- Carries half of a 2,000 kg pallet load. It enters a pallet opening 227 mm wide and 100 mm high.
- Datum: the load face (top), and the front of the truck's battery box.
- Heel: upright cheek plates, 170 mm apart, hold both flanks from the box's front to 200 mm behind it.
- A separate tip starts 1,065 mm ahead.
- A roller arm's 20 mm pin lies 844 mm ahead and 49 mm down. It is held in two 12.7 mm doublers inside the flanks, starting 18 mm down, about 30 mm deep and 47 mm round the pin. They run from 190 mm behind the box's front to 1,014 mm ahead of it. The pin's 27 mm circlips lie outside the doublers.
- Lowered, the load face is 85 mm above the floor; keep 15 mm free below.
- Lowered, rollers and arm come up level with the load face, 96 mm wide, from 60 mm behind the pin to 215 mm ahead.
- Worst load: 3.5 kN m of bending and 46 kN of pull, near the box.
- 120 a year.

A channel open downward gives a flat load face and hides the running gear. It is laser-cut from 6.35 mm S355 and bent twice on the brake, 170 mm wide, with a 10 mm inside radius.

The flanks are 52 mm deep, and 65 mm round the arm's pin, where they follow the doublers. That leaves 20 mm to the floor. Together with the doublers the 52 mm section has a second moment of area of 62 cm⁴. Its lower edge lies 33 mm from the neutral axis, so bending makes 186 MPa, and the pull over 2,340 mm² adds 20 MPa.

The top is cut open, 106 mm wide, from 109 mm behind the pin to the channel's end. Without that opening the rollers and arm would strike the sheet when the fork is lowered. A notch 32 mm wide in each flank leaves room for the pin's circlips.

The channel runs 200 mm back between the cheeks, for long welds.

The model, in build123d:

```python
"""Fork, drawn raised by 120 mm. z is the height over the floor, with the load face at 205; y runs toward the tip, with the front of the battery box at 1240; x = 0 is the fork's middle."""

import math
from build123d import *

T6 = 6.35
EDGE_BREAK = 0.4  # on the cut edges of the large sheets that a hand meets
LIFT = 120
FACE_Y = 1240
FORK_W = 170
FORK_H = 52
FORK_L = 1150
FORK_TOP = 85 + LIFT
FORK_HEEL = 1040
FORK_R = 10
TIP_L = 85
OPENING = (106, 1975)
TIP_Y = FACE_Y + FORK_L
GROUND_CLEARANCE = 20
ARM_HUB = 16
ARM_AT = (2084, GROUND_CLEARANCE + ARM_HUB + LIFT)
SIDEWAYS, ACROSS = Plane.YZ, Plane.XZ  # sketches in (y, z), and in (x, z) with the normal toward -y
CUT = Mode.SUBTRACT


def polar(r, angle, about=(0, 0)):
    return about[0] + r * math.cos(math.radians(angle)), about[1] + r * math.sin(math.radians(angle))


def rectangle(x0, y0, x1, y1, r=0):
    return [(x0, y0, r), (x1, y0, r), (x1, y1, r), (x0, y1, r)]


def edges_through(points, closed=False):
    """Lines from corner to corner, with an arc at each corner that has a radius."""
    at, turns = [Vector(p[0], p[1]) for p in points], []
    for k, p in enumerate(points):
        if len(p) < 3 or not p[2] or not (closed or 0 < k < len(at) - 1):
            turns.append((at[k], None, at[k]))
            continue
        a, b = (at[k - 1] - at[k]).normalized(), (at[(k + 1) % len(at)] - at[k]).normalized()
        half = math.acos(a.dot(b)) / 2
        leg, rise = p[2] / math.tan(half), p[2] / math.sin(half) - p[2]
        turns.append((at[k] + a * leg, at[k] + (a + b).normalized() * rise, at[k] + b * leg))
    edges = []
    for k, (start, middle, end) in enumerate(turns):
        if middle is not None:
            edges.append(Edge.make_three_point_arc(start, middle, end))
        onward = turns[(k + 1) % len(at)][0]
        if (closed or k < len(at) - 1) and (onward - end).length > 1e-6:
            edges.append(Edge.make_line(end, onward))
    return edges


def outline(points):
    return Face(Wire(edges_through(points, closed=True)))


def beside(points, gap, closed=False):
    """The same corners, moved to the left of their way by gap."""
    at, out = [Vector(p[0], p[1]) for p in points], []
    for k, p in enumerate(points):
        a = (at[k] - at[k - 1] if closed or k else at[1] - at[0]).normalized()
        b = (at[(k + 1) % len(at)] - at[k]).normalized() if closed or k < len(at) - 1 else a
        moved = at[k] + Vector(-a.Y - b.Y, a.X + b.X) * (gap / (1 + a.dot(b)))
        out.append((moved.X, moved.Y, max(p[2] - math.copysign(1, a.cross(b).Z) * gap, 0) if len(p) > 2 and p[2] else 0))
    return out


def strip(points, t):
    """The section of a bent sheet: points give one face, and the metal lies to its left."""
    return outline([*points, *reversed(beside(points, t))])


def around(*circles):
    """The taut outline round circles (x, y, r), given anticlockwise."""
    ways = []
    for a, b in zip(circles, [*circles[1:], circles[0]]):
        ways.append(math.degrees(math.atan2(b[1] - a[1], b[0] - a[0]) - math.acos((a[2] - b[2]) / math.dist(a[:2], b[:2]))))
    edges = []
    for k, c in enumerate(circles):
        onward, start, sweep = circles[(k + 1) % len(circles)], ways[k - 1], (ways[k] - ways[k - 1]) % 360
        if c[2]:
            edges.append(Edge.make_three_point_arc(*[polar(c[2], start + sweep * f, c) for f in (0, 0.5, 1)]))
        edges.append(Edge.make_line(polar(c[2], ways[k], c), polar(onward[2], ways[k], onward)))
    return Face(Wire(edges))


def slab(shape, low, high, plane=Plane.XY, mode=Mode.ADD):
    """Extrudes an outline that lies on the plane from low to high."""
    face = outline(shape) if isinstance(shape, list) else shape
    extrude(plane.offset(low) * face, amount=high - low, dir=plane.z_dir, mode=mode)


def block(x0, y0, z0, x1, y1, z1, r=0, mode=Mode.ADD):
    slab(rectangle(x0, y0, x1, y1, r), z0, z1, mode=mode)


FORK_LOW = FORK_TOP - FORK_H
CLIP_WAY = 32  # the notch in the fork's flanks, in which the arm pin's circlips lie


def fork_blank():
    y, z = ARM_AT
    with BuildPart() as fork:
        slab(strip([(FORK_W / 2, 120), (FORK_W / 2, FORK_TOP, T6 + FORK_R), (-FORK_W / 2, FORK_TOP, T6 + FORK_R), (-FORK_W / 2, 120)], T6), TIP_L - TIP_Y, -FORK_HEEL, ACROSS)
        slab([(FORK_HEEL, FORK_LOW), (y - 260, FORK_LOW, 100), (y - 70, z - ARM_HUB, 100), (y + 40, z - ARM_HUB, 100), (y + 190, FORK_LOW, 100), (TIP_Y, FORK_LOW), (TIP_Y, 100), (FORK_HEEL, 100)], -100, 100, SIDEWAYS, CUT)
        block(-OPENING[0] / 2, OPENING[1], FORK_TOP - 10, OPENING[0] / 2, TIP_Y, FORK_TOP, 15, CUT)
        slab(around((y, z - CLIP_WAY, CLIP_WAY / 2), (y, z, CLIP_WAY / 2)), -100, 100, SIDEWAYS, CUT)
    return fork.part


blank = fork_blank()
t = T6

with BuildPart() as sheet:
    add(blank)
    skins = [face for face in sheet.faces() if 2 * face.area > t * face.outer_wire().length]
    rims = [edge for face in skins for edge in face.outer_wire().edges()]
    chamfer([edge for edge in rims if rims.count(edge) == 1], EDGE_BREAK)

result = sheet.part
```
